- Job: rear half of a clamp that holds a brush hanger on a square bar. The hanger's block is in front of the bar, this part behind it.
- The bar is 31.75 mm square in normal use and 25.4 mm square, with corners rounded to 2.5 mm, when the brushes are set further out. The same clamp must fit both.
- Two M8 x 70 screws come through the block, one above and one below the bar, 42 mm apart. Their tips reach 47.5 mm behind the block's rear face.
- Each screw is tightened to about 8 kN.
- The block is 44.45 mm wide along the bar.
- It is moved on a wet roof by one person, with one key.
- 20 a year.

One key and one pair of hands rule out loose nuts, so the threads are in the plate itself. It is 304 flat bar, 12.7 x 44.45 mm, sawn to 64 mm and tapped M8 twice.

The thickness gives 12.7 mm of thread, 1.6 times the screw's diameter. Behind the large bar 15.7 mm of screw is left, so it fills the thread and stands 3 mm proud. On the small bar it stands out 9 mm, which does no harm.

Bending is worst on the small bar. Nothing centres it between the screws, and the hanger's weight brings the upper screw down on it, so its flat face ends 15.1 mm inside the lower screw's axis. 8 kN x 15.1 mm on a modulus of 1,195 mm³ is 101 MPa, about half of the 205 MPa at which 304 yields. The width matches the block, so both grip the same length of bar.

The holes stand 42 mm apart, which leaves the large bar about 1 mm beside each screw, and 11 mm from the plate's ends.

CAD program (FreeCAD, mm):

```python
"""Hanger plate."""

import FreeCAD as App
import Part
from FreeCAD import Vector

AHEAD = Vector(1, 0, 0)

HANGER_BAR_W, HANGER_BAR_H = 12.7, 44.45
HANGER_BOLTS, HANGER_PLATE_LONG = 21, 64  # two screws straddle the front bar, or an extension bar, and clamp the block to it


def cross_hole(d, z):
    """A hole right through a solid bar."""
    return Part.makeCylinder(d / 2, 2 * HANGER_BAR_W, Vector(-HANGER_BAR_W, 0, z), AHEAD)


plate = Part.makeBox(HANGER_BAR_W, HANGER_BAR_H, HANGER_PLATE_LONG, Vector(-HANGER_BAR_W / 2, -HANGER_BAR_H / 2, 0))
for k in (-1, 1):
    plate = plate.cut(cross_hole(8, HANGER_PLATE_LONG / 2 + k * HANGER_BOLTS))

result = plate
Part.show(result)
```
